A test station for electrolyser stacks circulates hot pure water. This tube takes the water from the loop's cooler to its heater.

- Both ports face straight down at the same height, 160 mm apart. Their ferrule fittings take 20 mm tube, which seats 24 mm below the port face. The union nuts are 21 mm long and end 42 mm below the face.
- Valves and probes hang in front of and behind the ports. Stay within 20 mm of the upright plane through both port axes.
- Flow is up to 30 L/min at up to 95 °C, at less than 2.5 m/s.
- Pressure is 40 bar in service. The worst case is 53 bar: a bursting disc at 50 plus the pump.
- The water comes from the oxygen separator and carries oxygen at that pressure. The tube must be free of oil and grease, as for oxygen service.
- It must come off without moving the cooler or the heater.
- The shop has one bending former for 20 mm tube, with a centre-line radius of 50 mm.
- 40 a year.

Two ports that face down at one height call for a plain U. Both ends then point the same way, so with the nuts undone the tube drops 18 mm and is free, while cooler and heater stay put.

It is 316L, which hot pure water doesn't rust, CNC-bent from 20 x 1.5 tube, degreased for oxygen service and passivated. Oil left from the bending could catch fire in the oxygen, so none may stay in the bore, and the ends stay capped until the tube is fitted. The 17 mm bore has 227 mm², so 30 L/min moves at 2.2 m/s. At 53 bar the hoop stress is 5.3 x 17 / 3 = 30 MPa, which is low for this steel.

The legs are 96 mm long to the corner. A bend of radius 50 leaves 46 mm straight: 18 mm sits in the fitting, and the other 28 mm lets the 21 mm nut slide right back. Across the bottom, 160 mm less two radii leaves 60 mm straight between the bends. All of it lies in the plane of the ports, clear of the valves and probes on both sides.

The model, in build123d:

```python
"""Crossover tube. Its origin is the middle of its cooler end, 24 below the port's face; x points to the heater and z up."""

from math import cos, radians, sin
from typing import NamedTuple
from build123d import *

X, Y, Z, ORIGIN = Vector(1, 0, 0), Vector(0, 1, 0), Vector(0, 0, 1), Vector(0, 0, 0)


def polar(radius, angle):
    return Vector(radius * cos(radians(angle)), radius * sin(radians(angle)))


DEPTH = 1300
BASE_Z = 150
BAY_X = 1550  # face of the bay wall
MID_Y = DEPTH / 2
SHEET = 1.5
PLATE = 3
SKIN = 20  # from the outer faces to the frame
TUBE = 40
SERVICE_X = SKIN + 5
PORT_PITCH, PORT_Z, TAP_Z = 180, 1405, 1590
HYDROGEN_Y, FEED_Y, RETURN_Y = PORT_YS = (MID_Y - PORT_PITCH, MID_Y, MID_Y + PORT_PITCH)
G14, G34, G112 = 13.16, 26.44, 47.8  # ISO 228 G1/4, G3/4 and G1 1/2
GAS, WATER = 10, 20  # tube diameters
TUBE_WALLS, BEND_RADIUS = {GAS: 1, WATER: 1.5}, {GAS: 25, WATER: 50}
FERRULE = {GAS: (19, 18, 30), WATER: (32, 24, 42)}  # across flats, tube's seat and nut's end from the port's face
ELBOW_RISE, ELBOW_SEAT = 20, 20
RELIEF_RISE, BRANCH_REACH, BRANCH_AT = 35, 18, 40
INLINE = {  # face to face
    "Check valve": 45, "Solenoid valve": 55, "Needle valve": 50, "Gas filter": 60, "Sample regulator": 55, "Sample orifice": 30, "Conductivity cell": 60, "Bursting disc": 40,
    "Swivel adapter": 35, "Run tee": 65, "Fail-open valve": 85, "Letdown orifice": 30,
}
PANEL_Y = 540
STANDOFF = 110
PLANT_Y = PANEL_Y + STANDOFF
VALVE_STANDOFF = 45
VALVE_Y = PANEL_Y + VALVE_STANDOFF
LARGE, MEDIUM, SMALL = (168, 4), (114.3, 3), (88.9, 3)  # shell pipes
HEAD_T = 20
NOZZLE_OUT = 15
NOZZLE_DROP = 70
FLANGE_T = 18
HEADS = {  # pipe, thread in the middle, radius and angles of the G1/4 ports round it; at 45 they leave 68 for a spanner on a G3/4 fitting
    "Large top head": (LARGE, G34, 55, (0, 72, 144, 216, 288)),
    "Large bottom head": (LARGE, G34, 55, (0, 180)),
    "Medium top head": (MEDIUM, G34, 45, (0, 180, 270)),
    "Medium bottom head": (MEDIUM, G34, 45, (90, 270)),
    "Medium drain head": (MEDIUM, G14, 0, ()),
    "Heater head": (MEDIUM, G112, 0, ()),
    "Small top head": (SMALL, None, 24, (30, 150, 270)),
    "Oxygen pot head": (SMALL, None, 28, (45, 135, 225, 315)),
    "Small bottom head": (SMALL, G14, 0, ()),
}
ENDS = HEADS | {"Cooler head": (MEDIUM, G34, 45, (90, 180)), "Condenser head": (SMALL, None, 33, (30, 150, 270))}  # and the tops of the bought coolers: the first two ports are the coolant's
SHELLS = {"Large shell": (LARGE, 620), "Nozzle shell": (MEDIUM, 500), "Medium shell": (MEDIUM, 500), "Small shell": (SMALL, 250)}


class Vessel(NamedTuple):
    foot: Vector  # middle of its bottom face
    shell: str
    bottom: str
    top: str
    nozzle: Vector = None
    unit: str = None  # the bought piece, if the maker doesn't weld it

    @property
    def height(self):
        return SHELLS[self.shell][1] + 2 * HEAD_T + FLANGE_T * (self.top == "Cartridge lid")


POT, CARTRIDGE = ("Small shell", "Small bottom head", "Small top head"), ("Medium shell", "Medium drain head", "Cartridge lid")
SAMPLE_COOLER = ("Small shell", "Small bottom head", "Condenser head", None, "Sample cooler")
VESSELS = {
    "oxygen separator": Vessel(Vector(880, PLANT_Y, 700), "Large shell", "Large bottom head", "Large top head", X),
    "hydrogen separator": Vessel(Vector(660, PLANT_Y, 820), "Nozzle shell", "Medium drain head", "Medium top head", -Y),
    "cooler": Vessel(Vector(1090, PLANT_Y, 480), "Medium shell", "Medium bottom head", "Cooler head", unit="Loop cooler"),
    "heater": Vessel(Vector(1250, PLANT_Y, 480), "Nozzle shell", "Medium bottom head", "Heater head", X),
    "oxygen condenser": Vessel(Vector(1030, PLANT_Y, 1500), *SAMPLE_COOLER),
    "hydrogen condenser": Vessel(Vector(510, PLANT_Y, 1500), *SAMPLE_COOLER),
    "resin cooler": Vessel(Vector(735, PLANT_Y, 380), *SAMPLE_COOLER),
    "oxygen pot": Vessel(Vector(1160, PLANT_Y, 1500), *POT[:2], "Oxygen pot head"),
    "hydrogen pot": Vessel(Vector(380, PLANT_Y, 1500), *POT),
    "drain pot": Vessel(Vector(520, PLANT_Y, 400), *POT),
    "dryer": Vessel(Vector(230, 1100, 925), *CARTRIDGE),  # like the resin bed, just inside the rear doors with room over its lid
    "resin bed": Vessel(Vector(1250, 1050, 400), *CARTRIDGE),
}
CONTROL_VALVES = {"oxygen valve": Vector(1320, VALVE_Y, 1560), "hydrogen valve": Vector(450, VALVE_Y, 900), "coolant valve": Vector(330, VALVE_Y, 520)}
VALVE_HALF = 35
GAS_METER_AT, GAS_METER_HALF = Vector(265, VALVE_Y, 970), 45
ANALYSER_AT = Vector(770, VALVE_Y, 1680)
ANALYSER = (200, 160)
ANALYSER_PORTS = 50
PUMP_PLATE_T = 8
PUMP_FLOOR_Z = BASE_Z + 2 * TUBE + PUMP_PLATE_T
PUMP_HEIGHT, PUMP_OUTLET = 100, Vector(0, 30, 90)
PUMP_AT = Vector(VESSELS["oxygen separator"].foot.X, 790, PUMP_FLOOR_Z + PUMP_HEIGHT)  # middle of the suction face
DOSER_HEIGHT = 135
DOSER_HEAD = 50
DOSER_AT = Vector(640, 1090, PUMP_FLOOR_Z + DOSER_HEIGHT)  # middle of the make-up pump's head
TANK_AT = Vector(340, 980, PUMP_FLOOR_Z)
TANK = (280, 300, 442)
TANK_LID_T = 5
TANK_FILL = Vector(-80, -100)
TANK_OVERFLOW = Vector(-80, 20)
TANK_OUTLET_Z = 290
TANK_TOP = TANK_AT + Z * (PLATE + TANK[2] + TANK_LID_T)
WATER_METER_AT, WATER_METER_LENGTH, STACK_CHECK_X, STACK_CHECK_LENGTH = Vector(1430, FEED_Y, 1090), 80, 1400, 30
FEED_TEE_AT, PROBE_TEE_LENGTH = Vector(WATER_METER_AT.X, FEED_Y, 1260), 40  # the tees take the stack's inlet and outlet temperatures
RETURN_TEE_AT = Vector(STACK_CHECK_X + (STACK_CHECK_LENGTH - PROBE_TEE_LENGTH) / 2, RETURN_Y, PORT_Z)
RETURN_JOG_X, SERVICE_BODY, TAP_BODY = 1080, 35, 20
SERVICES = {
    "drain": 325, "cooling water out": 450, "cooling water in": 520, "chilled water out": 610, "tank overflow": TANK_TOP.Z + ELBOW_RISE, "drain pot vent": 780, "pure water in": 840,
    "hydrogen out": GAS_METER_AT.Z, "hydrogen condensate": 1110, "hydrogen relief": 1160, "oxygen condensate": 1210, "burst vent": 1255, "oxygen vent": 1325, "oxygen relief": 1380, "hydrogen vent": 1435,
    "anode nitrogen": 1510, "oxygen out": 1560, "sample vent": 1680, "cathode nitrogen": 1758, "chilled water in": 1810,
}


class Port(NamedTuple):
    face: Vector
    way: Vector
    inline: tuple = ()  # valves and the like, screwed one into the other
    side: Vector = None  # the way their coils and knobs point

    @property
    def mouth(self):
        return self.face + self.way * sum(INLINE[name] for name in self.inline)

    @property
    def branch(self):
        """The side port's face, where the last unit is a run tee."""
        return self.mouth + self.way * (BRANCH_AT - INLINE["Run tee"]) + self.side * BRANCH_REACH


def top(name, angle=None, *inline, side=-X):
    vessel = VESSELS[name]
    return Port(vessel.foot + Z * vessel.height + (ORIGIN if angle is None else polar(ENDS[vessel.top][2], angle)), Z, inline, side)


def bottom(name, angle=None, *inline, side=-X):
    vessel = VESSELS[name]
    return Port(vessel.foot + (ORIGIN if angle is None else polar(HEADS[vessel.bottom][2], angle)), -Z, inline, side)


def nozzle(name):
    vessel = VESSELS[name]
    (d, _), length = SHELLS[vessel.shell]
    return Port(vessel.foot + Z * (HEAD_T + length - NOZZLE_DROP) + vessel.nozzle * (d / 2 + NOZZLE_OUT), vessel.nozzle)


def service(name):
    return Port(Vector(SERVICE_X + PLATE + SERVICE_BODY, PLANT_Y, SERVICES[name]), X)


def valve(name, way):
    return Port(CONTROL_VALVES[name] + way * VALVE_HALF, way)


def relief_seat(name):
    return top(name, 0, "Swivel adapter", "Run tee", side=Y)


def relief(name):
    return Port(relief_seat(name).mouth + Z * RELIEF_RISE + Y * BRANCH_REACH, Y)


def vent(gas):
    """On the tee under the relief valve. The metering screws are locked at orifices of 0.5 for the 8 L of hydrogen and 1 for the 9 L of oxygen:
    both fall from 40 bar to 3 in three minutes, within 2 bar of each other."""
    return Port(relief_seat(f"{gas} separator").branch, Y, ("Fail-open valve",), X if gas == "oxygen" else -X)


def pot_drain(name, side):
    """The needle valve throttles it; the solenoid opens for a set time when the level switch is wet, and leaves a water seal."""
    return bottom(name, None, "Needle valve", "Solenoid valve", side=side)


PURGE = ("Check valve", "Fail-open valve")
CATHODE_TAP = Port(Vector(BAY_X - SHEET - TAP_BODY, HYDROGEN_Y, TAP_Z), -X, ("Run tee",), Z)
CATHODE_PURGE = Port(CATHODE_TAP.branch, Z, PURGE, -X)
ANODE_PURGE = top("oxygen separator", 216, *PURGE, side=polar(1, 195))
SIDE_STREAM = bottom("cooler", 90, "Swivel adapter", "Needle valve", "Conductivity cell")
HYDROGEN_TEES = {probe: valve("hydrogen valve", way)._replace(inline=("Run tee",), side=Z) for probe, way in (("Dew point probe", X), ("Oxygen probe", -X))}


def analyser(side):
    return Port(ANALYSER_AT + Vector(side * ANALYSER_PORTS, 0, ANALYSER[1] / 2), Z)


JUMPERS = {
    "Discharge tube": (WATER, Port(PUMP_AT + PUMP_OUTLET, Z), top("cooler"), Z, 1160, ()),
    "Crossover tube": (WATER, bottom("cooler"), bottom("heater"), -Z, 360, ()),
    "Oxygen pot tube": (GAS, top("oxygen condenser", 270), top("oxygen pot", 135), Z, 1865, ()),
    "Hydrogen pot tube": (GAS, top("hydrogen condenser", 270), top("hydrogen pot", 270), Z, 1865, ()),
    "Dryer inlet tube": (GAS, top("hydrogen pot", 150), top("dryer"), Z, 1915, ()),
    "Chilled link tube": (GAS, top("hydrogen condenser", 30), top("oxygen condenser", 150), Z, 1865, ()),
    "Sample tube": (GAS, top("oxygen pot", 225, "Sample regulator", "Sample orifice", side=-Y), analyser(1), Z, 1940, ()),
    "Gas meter tube": (GAS, HYDROGEN_TEES["Oxygen probe"], Port(GAS_METER_AT + X * GAS_METER_HALF, X), Y, 660, ()),
    "Dry gas tube": (GAS, bottom("dryer", None, "Gas filter"), HYDROGEN_TEES["Dew point probe"], Y, 1170, ()),
    "Hydrogen outlet tube": (GAS, Port(GAS_METER_AT - X * GAS_METER_HALF, -X), service("hydrogen out"), Y, 740, ()),
    "Oxygen valve tube": (GAS, top("oxygen pot", 45), valve("oxygen valve", -X), Y, 740, ((1265, 1810),)),
    "Letdown tube": (GAS, bottom("hydrogen separator", None, "Solenoid valve", "Letdown orifice"), top("drain pot", 30), Y, 740, ()),
    "Pot vent tube": (GAS, top("drain pot", 150), service("drain pot vent"), Y, 740, ((top("drain pot", 150).face.X, SERVICES["drain pot vent"]),)),
    "Drain tube": (GAS, bottom("drain pot", None, "Solenoid valve", side=X), service("drain"), Y, 740, ()),
    "Coolant inlet tube": (GAS, service("cooling water in"), valve("coolant valve", -X), Y, 740, ()),
    "Hydrogen condensate tube": (GAS, pot_drain("hydrogen pot", X), service("hydrogen condensate"), Y, 740, ((bottom("hydrogen pot").face.X, SERVICES["hydrogen condensate"]),)),
    "Oxygen condensate tube": (GAS, pot_drain("oxygen pot", -X), service("oxygen condensate"), Y, 770, ((bottom("oxygen pot").face.X, SERVICES["oxygen condensate"]),)),
    "Coolant feed tube": (GAS, valve("coolant valve", X), top("cooler", 180), Y, 770, ((top("cooler", 180).face.X, SERVICES["cooling water in"]),)),
    "Coolant return tube": (GAS, top("cooler", 90), service("cooling water out"), Y, 770, ((top("cooler", 90).face.X, SERVICES["cooling water out"]),)),
    "Oxygen outlet tube": (GAS, valve("oxygen valve", X), service("oxygen out"), Y, 770, ()),
    "Sample vent tube": (GAS, analyser(-1), service("sample vent"), Y, 770, ((analyser(-1).face.X, SERVICES["sample vent"]),)),
    "Chilled feed tube": (GAS, service("chilled water in"), top("hydrogen condenser", 150), Y, 770, ()),
    "Side stream tube": (GAS, SIDE_STREAM, bottom("resin cooler"), Y, 770, ((SIDE_STREAM.face.X, 410),)),
    "Chilled return tube": (GAS, top("resin cooler", 150), service("chilled water out"), Y, 770, ((top("resin cooler", 150).face.X, SERVICES["chilled water out"]),)),
    "Oxygen riser tube": (GAS, top("oxygen separator", 72), bottom("oxygen condenser"), Y, 790, ()),
    "Hydrogen riser tube": (GAS, top("hydrogen separator", 180), bottom("hydrogen condenser"), Y, 790, ()),
    "Hydrogen vent tube": (GAS, vent("hydrogen"), service("hydrogen vent"), Y, 820, ()),
    "Oxygen vent tube": (GAS, vent("oxygen"), service("oxygen vent"), Y, 820, ((vent("oxygen").face.X, SERVICES["oxygen vent"]),)),
    "Nitrogen tube": (GAS, service("anode nitrogen"), ANODE_PURGE, Y, 820, ()),
    "Purge link tube": (GAS, service("cathode nitrogen"), CATHODE_PURGE, Y, 820, ()),
    "Burst vent tube": (GAS, top("oxygen separator", 144, "Bursting disc"), service("burst vent"), Y, 850, ((top("oxygen separator", 144).face.X, SERVICES["burst vent"]),)),
    "Hydrogen relief tube": (GAS, relief("hydrogen separator"), service("hydrogen relief"), Y, 880, ((relief("hydrogen separator").face.X, SERVICES["hydrogen relief"]),)),
    "Oxygen relief tube": (GAS, relief("oxygen separator"), service("oxygen relief"), Y, 910, ((relief("oxygen separator").face.X, SERVICES["oxygen relief"]),)),
    "Tank fill tube": (GAS, service("pure water in"), Port(TANK_TOP + TANK_FILL, Z, ("Solenoid valve",), X), Y, 960, (((TANK_AT + TANK_FILL).X, SERVICES["pure water in"]),)),
    "Overflow tube": (GAS, Port(TANK_TOP + TANK_OVERFLOW, Z), service("tank overflow"), Y, 1090, ()),
    "Chilled drop tube": (GAS, top("oxygen condenser", 30), top("resin cooler", 30), Y, 940, ((top("resin cooler", 30).face.X, 1515),)),
    "Resin feed tube": (GAS, top("resin cooler", 270, "Swivel adapter"), top("resin bed"), Y, 1140, ((top("resin cooler").face.X, top("resin bed").face.Z + ELBOW_RISE),)),
    "Resin return tube": (GAS, bottom("resin bed", None, "Conductivity cell", side=X), bottom("oxygen separator", 0), Y, 1170, ((1050, 320), (1050, 680))),
    "Tank outlet tube": (GAS, Port(Vector(TANK_AT.X + TANK[0] / 2 + NOZZLE_OUT, DOSER_AT.Y, TANK_OUTLET_Z), X), Port(DOSER_AT - Z * DOSER_HEAD, -Z), Y, 1170, ()),
    "Makeup tube": (GAS, Port(DOSER_AT + Z * DOSER_HEAD, Z), bottom("oxygen separator", 180, "Check valve"), Y, 1170, ((DOSER_AT.X, 635),)),
}


def seat(port, d, way=None):
    """Where a tube ends in the fitting on that port: a straight connector, or an elbow if it leaves another way."""
    return port.mouth + port.way * FERRULE[d][1] if way in (None, port.way) else port.mouth + port.way * ELBOW_RISE + way * ELBOW_SEAT


def jumper_path(d, start, end, way, level, bends):
    a, b = seat(start, d, way), seat(end, d, way)
    if way == Y:
        return [a, *(Vector(x, level, z) for x, z in ((a.X, a.Z), *bends, (b.X, b.Z))), b]
    return [a, Vector(a.X, a.Y, level), Vector(b.X, b.Y, level), b]


def main_paths():
    """The 20 mm tubes that take the next unit on their free end."""
    inner = FERRULE[WATER][1]
    wall_x, meter, check = BAY_X - SHEET - inner, Z * (WATER_METER_LENGTH / 2 + inner), STACK_CHECK_LENGTH / 2 + inner
    tee = PROBE_TEE_LENGTH / 2 + inner
    hot, wet, gas = (seat(nozzle(name), WATER) for name in ("heater", "oxygen separator", "hydrogen separator"))
    paths = {
        "Suction tube": [seat(bottom("oxygen separator"), WATER), (PUMP_AT.X, PLANT_Y, PUMP_AT.Z), PUMP_AT - Y * inner],
        "Heater outlet tube": [hot, (WATER_METER_AT.X, FEED_Y, hot.Z), WATER_METER_AT - meter],
        "Meter link tube": [WATER_METER_AT + meter, FEED_TEE_AT - Z * tee],
        "Stack feed tube": [FEED_TEE_AT + Z * tee, (FEED_TEE_AT.X, FEED_Y, PORT_Z), (wall_x, FEED_Y, PORT_Z)],
        "Stack return tube": [wet, (RETURN_JOG_X, wet.Y, wet.Z), (RETURN_JOG_X, RETURN_Y, PORT_Z), RETURN_TEE_AT - X * tee],
        "Wet hydrogen tube": [gas, (gas.X, HYDROGEN_Y, gas.Z), (gas.X + 80, HYDROGEN_Y, PORT_Z), (STACK_CHECK_X - check, HYDROGEN_Y, PORT_Z)],
        "Port tube": [(STACK_CHECK_X + check, HYDROGEN_Y, PORT_Z), (wall_x, HYDROGEN_Y, PORT_Z)],  # a second one follows the return line's tee
    }
    return {name: (WATER, [Vector(p) for p in path]) for name, path in paths.items()}


TUBES = main_paths() | {name: (row[0], jumper_path(*row)) for name, row in JUMPERS.items()}  # diameter and corners of the centre line


def plane_at(origin, way=Z, x=None):
    """The plane at origin that faces that way; on an upright one, y is up."""
    if x is None:
        x = X if abs(way.Z) > 0.99 else Z.cross(way)
    return Plane(Vector(origin), x_dir=x, z_dir=way)


def swept_tube(path, d):
    with BuildPart() as tube:
        with BuildSketch(plane_at(path @ 0, path % 0)):
            Circle(d / 2)
            Circle(d / 2 - TUBE_WALLS[d], mode=Mode.SUBTRACT)
        sweep(path=path)
    return tube.part


name = "Crossover tube"

d, points = TUBES[name]
points = [p - points[0] for p in points]
with BuildLine() as path:
    if len(points) > 2:
        FilletPolyline(*points, radius=BEND_RADIUS[d])
    else:
        Line(*points)

result = swept_tube(path.wire(), d)
```
